In a milking stall, a sliding bolt locks a swinging arm against the cow. The seat is what the bolt enters.

- The arm is a stainless plate 12.7 thick, with a 40 hole for the seat. The seat may not stand out of the plate: the lock's nose passes 2 below it.
- The bolt is 25 in diameter and comes from below. Its point narrows to 9 over a length of 14.
- The arm may stop several millimetres out of line, and the bolt must still find its way in.
- Once home, the bolt is loaded across by up to 6.3 kN.
- Dung, water, acid and alkali reach it.
- Each stall has two; 600 a year.

A hole cut straight into the arm would have a laser edge and no lead-in. A turned ring gives a smooth, true bore and a chamfered mouth, and is a quick lathe job from stainless 304 bar.

The bore is 25.4 mm, which leaves the bolt 0.4 mm of play. On the bolt's side it has a 2 mm chamfer, so the mouth is 29.4 mm wide. With a 9 mm point, the bolt still enters when the arm stands 10 mm out of line, and its cone draws the arm true.

The ring is as thick as the plate, 12.7 mm, so both faces end flush. Behind the chamfer, 10.7 mm of bore carries the load: 6.3 kN over 25 × 10.7 mm is 24 N/mm², which is low for this steel. The outside is 39.9 mm, an easy fit in the 40 mm hole, with chamfered edges, and is welded in.

CAD program (CadQuery, mm):

```python
"""Lock seat."""

import cadquery as cq

PLATE13 = 12.7
LOCK_BOLT = 25
LOCK_SEAT = 40
LOCK_PLAY = 0.4

bore = LOCK_BOLT + LOCK_PLAY
seat = (
    cq.Workplane("XY")
    .circle((LOCK_SEAT - 0.1) / 2)
    .circle(bore / 2)
    .extrude(PLATE13)
)
seat = seat.faces("<Z").edges(cq.selectors.RadiusNthSelector(0)).chamfer(2)
seat = seat.faces("<Z").edges(cq.selectors.RadiusNthSelector(-1)).chamfer(1)
seat = seat.faces(">Z").edges(cq.selectors.RadiusNthSelector(-1)).chamfer(0.5)

result = seat
```
